A rod in a robot's arm linkage turns at each end on a spherical bearing, which would let it roll sideways about its own length; this ring, one on each side of each eye, must hold it upright. The eye is 64 mm wide with an 80 mm seat, bored to 79.98 mm and at least 6 mm deep, in each face, the clevis's machined faces stand 74 mm apart and are about 74 mm across, and a 50 mm pin passes through. It slides through some 140° at each stroke with hardly any load, no one will grease it, water and dust reach it, and 2,400 are needed a year.

No grease, little load and wet surroundings point to acetal, which slides dry on machined iron. At 2,400 a year it is turned from tube; a mould isn't needed for so plain a ring.

Each side has 5 mm between eye and clevis. The washer's flange is 4.75 mm thick, so 0.25 mm of play remains on either side. Over a face 74 mm wide that lets the rod roll by 0.5 / 74, or 0.4°: free enough not to bind, too little to let the eye strike the clevis.

A spigot 5 mm long presses into the 80 mm seat with 0.08 mm of interference. That holds the ring on the rod for assembly, but not for good: on 80 mm, acetal shrinks by 0.008 mm more than iron for each degree, so 10 degrees of cooling frees it. It still can't leave its seat, since the play is 0.25 mm and the spigot 5 mm long. It may then turn there, and slide on the eye's machined face as well as on the clevis's, which does no harm at so little load. The flange is 100 mm across and covers the eye's mouth. The bore is 52 mm, 1 mm clear of the pin all round, so the washer never carries the rod's pull.

The part in CadQuery (millimetres):

```python
"""Thrust washer."""

import cadquery as cq

PRESS = 0.04
ROD_HALF = 32
THRUST_FACE = 37
THRUST_PLAY = 0.25
EDGE = 0.5

bottom = ROD_HALF - 5
top = THRUST_FACE - THRUST_PLAY
spigot = (80 + 1.5 * PRESS) / 2
flange = 100 / 2
bore = 52 / 2

outside = [
    (spigot - EDGE, bottom),
    (spigot, bottom + EDGE),
    (spigot, ROD_HALF),
    (flange - EDGE, ROD_HALF),
    (flange, ROD_HALF + EDGE),
    (flange, top - EDGE),
    (flange - EDGE, top),
]
inside = [
    (bore + EDGE, bottom),
    (bore, bottom + EDGE),
    (bore, top - EDGE),
    (bore + EDGE, top),
]

result = (
    cq.Workplane("XZ")
    .polyline(outside + inside[::-1])
    .close()
    .revolve(360, (0, 0), (0, 1))
)
```
